Design the piece that halts a robot's elbow when it overruns. It sits on the side of an iron arm and holds a hard plastic pad, which the elbow strikes.

- Seat: a pocket in the arm's flat face, 38 × 24 mm, 6 mm deep, corner radius 3.5 mm. In its floor are two M8 threads, 16 mm deep, 9.5 mm either side of the middle along the length.
- Pad: glued to one 24 mm end, covering heights of 3 to 25 mm above the arm's face.
- Blow: 38 kN along the length, centred 14 mm above the arm's face, pushing away from the pad. Rare, but the piece must survive it.
- The elbow sweeps past above, so nothing may stand more than 28 mm over the arm's face.
- Workshop air with spatter; 400 a year.

Two M8 screws clamped with 25 kN each hold about 7.5 kN by friction, far less than 38. The pocket's end wall must take the push, so the block fills the pocket with 0.2 mm of play. Its corners have a 4 mm radius and stay clear of the pocket's 3.5.

The blow also tips the block: 38 kN × 17 mm = 646 N m about its far lower edge. That pulls at the screw nearer the pad with about 20 kN. Its clamp of 25 kN is more than that, so only part of the pull adds to its load: with roughly a quarter, 5 kN, it carries about 30, against a proof load of some 35 for class 12.9.

The block is C45 steel, milled from bar: 37.8 × 23.8 mm, and 25 mm high above the arm to back the whole pad. The screw heads sit in 14 mm counterbores that go down to 5 mm above the arm, so M8 × 25 screws reach 14 mm into the threads. Beside each counterbore 4.9 mm of wall remains. If these walls took the whole blow they would see 38,000 / 196 = 194 MPa, which C45 bears. At the ends only 2.4 mm is left.

The model, in build123d:

```python
"""Stop block."""

import math
from collections import namedtuple
from build123d import *

LEAD = 0.5  # lead-in chamfer of fitted seats; the block's corner radius is also larger than the pocket's by this
NIP = 0.2  # the block's play in its pocket, both sides together
CLEAR = {3: 3.4, 4: 4.5, 5: 5.5, 6: 6.6, 8: 9, 10: 11, 12: 13.5}
Holes = namedtuple("Holes", "axis spots d mouth floor kind", defaults=["drill"])  # kind: drill, tap, fine (pitch 1), ream, sink
Seat = namedtuple("Seat", "axis centre d mouth floor cored fit", defaults=[0, False])  # cored: the hole that is there before
Flat = namedtuple("Flat", "axis box mouth floor corner", defaults=[0])  # without a corner radius it is open all round
UP = (Align.CENTER, Align.CENTER, Align.MIN)
CUT = Mode.SUBTRACT
O = (0, 0)


def spot(axis, at, centre=O):
    u, v = centre
    return Vector({"x": (at, u, v), "y": (u, at, v), "z": (u, v, at)}[axis])


def level(axis, at):
    return Plane(spot(axis, at), spot(axis, 0, (1, 0)), spot(axis, -1 if axis == "y" else 1))


def place(axis, at, way=1, centre=O, turn=0):
    """Stands a piece with its z along the axis (or against it), and its x turned by so many degrees."""
    return Location(Plane(spot(axis, at, centre), spot(axis, 0, polar(1, turn)), spot(axis, way)))


def polar(r, angle, centre=O):
    return (centre[0] + r * math.cos(math.radians(angle)), centre[1] + r * math.sin(math.radians(angle)))


def grid(us, vs, centre=O):
    return [(centre[0] + u, centre[1] + v) for u in us for v in vs]


def rounded(*corners):
    """A polygon through (u, v, corner radius)."""
    with BuildSketch() as outline:
        Polygon(*[c[:2] for c in corners], align=None)
        for u, v, radius in corners:
            if radius:
                fillet(outline.vertices().sort_by_distance((u, v, 0))[0], radius)
    return outline.face()


def pad(u0, u1, v0, v1, radius=0):
    return rounded((u0, v0, radius), (u1, v0, radius), (u1, v1, radius), (u0, v1, radius))


def prism(axis, outline, a, b, mode=Mode.ADD):
    return extrude(level(axis, a) * outline, amount=abs(b - a), dir=spot(axis, 1 if b > a else -1), mode=mode)


def rods(axis, spots, d, a, b, mode=Mode.ADD):
    with Locations(*[place(axis, min(a, b), 1, s) for s in spots]):
        return Cylinder(d / 2, abs(b - a), align=UP, mode=mode)


def cutters(f):
    """What a feature takes away, with the stock over it."""
    out = 1 if f.mouth > f.floor else -1
    if isinstance(f, Holes):
        return rods(f.axis, f.spots, f.d, f.mouth + out * 0.1, f.floor, Mode.PRIVATE).solids()
    if isinstance(f, Flat):
        return prism(f.axis, pad(*f.box, f.corner), f.mouth + out, f.floor, Mode.PRIVATE).solids()
    r, depth = f.d / 2, abs(f.mouth - f.floor)
    mouth = [(r, depth - LEAD), (r + 2 * LEAD, depth + LEAD), (r + 2 * LEAD, depth + 1)] if f.fit else [(r, depth + 1)]
    seat = revolve(Plane.XZ * rounded(*[(u, v, 0) for u, v in [(0, 0), (r, 0), *mouth, (0, depth + 1)]]), Axis.Z, mode=Mode.PRIVATE)
    return (place(f.axis, f.floor, out, f.centre) * seat).solids()


def machine(features):
    """Cuts faces and seats, then holes, into the part that is being built."""
    for kinds in (Flat, Seat, Holes):
        if tools := [tool for f in features if isinstance(f, kinds) for tool in cutters(f)]:
            add(tools, mode=CUT)


STOP_BLOCK = (38, 24, 25, 6)  # length, width, height, and how deep it is sunk
STOP_BLOCK_CORNER = 3.5
STOP_BLOCK_HOLES = grid((-9.5, 9.5), (0,))
STOP_BLOCK_SEAT = 5  # of the screw heads
STOP_BLOCK_CUTS = [Holes("z", STOP_BLOCK_HOLES, 14, STOP_BLOCK[2], STOP_BLOCK_SEAT, "sink"), Holes("z", STOP_BLOCK_HOLES, CLEAR[8], STOP_BLOCK_SEAT, -STOP_BLOCK[3] - 1)]


def stop_block_outline():
    length, width = ((size - NIP) / 2 for size in STOP_BLOCK[:2])
    return pad(-length, length, -width, width, STOP_BLOCK_CORNER + LEAD)


with BuildPart() as stop:
    prism("z", stop_block_outline(), -STOP_BLOCK[3], STOP_BLOCK[2])
    machine(STOP_BLOCK_CUTS)

result = stop.part
```
